In a hollow robot joint the wires pass through a motor shaft that spins at 3,000 rpm. Your part shields them from it. It turns with the joint's slow output and also carries the output's encoder ring.

Heights run from the driven link's face. The aluminium output flange offers a 21.5 H7 bore from -2.5 to 9 mm. The spinning shaft has a 24 mm bore and reaches from 11 to 104.2 mm. The steel encoder ring has a 21.5 H7 bore, is 1.6 mm thick, and its upper face must be set at 106.2 mm by gauge. Behind it is a circuit board with a 19 mm hole; the wires come with their plugs fitted, so leave them the same width all through.

The joint runs up to 60 K warm, and neither fit may work loose. The wires' twist is the only load. Volume: 1,500 a year.

The plugs want 19 mm inside and the shaft leaves 24 outside. A 22 mm tube with a 1.5 mm wall fits between, 1 mm clear of the shaft all round. I use drawn 304 tube: it is stiff at this wall, doesn't rust, and needs work only at its ends: they are turned, and the two seats then ground.

The lower seat is 21.55 mm, pressed 0.05 into the flange. Warm aluminium grows away from the steel by about 6.3e-6 × 60 × 21.5 = 0.008 mm, and an H7 bore may be 0.021 over size. So 0.021 mm is left, before the tube's own tolerance. A shoulder at 9 mm stops the tube against the flange.

The upper seat is 21.53 mm, held to js5, so that even a ring bored 0.021 mm over size keeps over 0.004 mm of press. Warmth only tightens this fit, as the steel ring grows less than the 304 tube. It is 2.6 mm long for a 1.6 mm ring. The spare 1 mm lets the ring be pressed to its gauge without meeting the shoulder. The ends of the bore are chamfered to spare the insulation.

The model, in CadQuery:

```python
"""Large cable tube."""

import cadquery as cq

PRESS = 0.03
tube = (19, 22)
tube_press = 0.05
bearing = (30, 42, 7)
front = 11
rear = 74
standoff = 25
SPIGOT = 2.5
OUTPUT_HEAD_H = 1
OUTPUT_GAP = 0.3
ENCODER_H = 1.6
RING_SETTING = 1  # both rings stand this far off their shoulders: they are set to a gauge that lies on the standoffs in the board's place

back = rear + bearing[2] + 1.5
board = back + standoff
track = board - OUTPUT_HEAD_H - OUTPUT_GAP
tube_seat = tube[1] - 0.5

# two press seats, in the output flange and in the encoder ring
foot = tube_seat + tube_press
seat = tube_seat + PRESS
ring = track - ENCODER_H - RING_SETTING

result = (
    cq.Workplane("XY", origin=(0, 0, -SPIGOT))
    .circle(foot / 2)
    .extrude(SPIGOT + front - 2)
    .faces(">Z")
    .workplane()
    .circle(tube[1] / 2)
    .extrude(ring - (front - 2))
    .faces(">Z")
    .workplane()
    .circle(seat / 2)
    .extrude(track - ring)
    .faces(">Z")
    .workplane()
    .hole(tube[0])
    .faces("<Z or >Z")
    .edges()
    .chamfer(0.3)
)
```
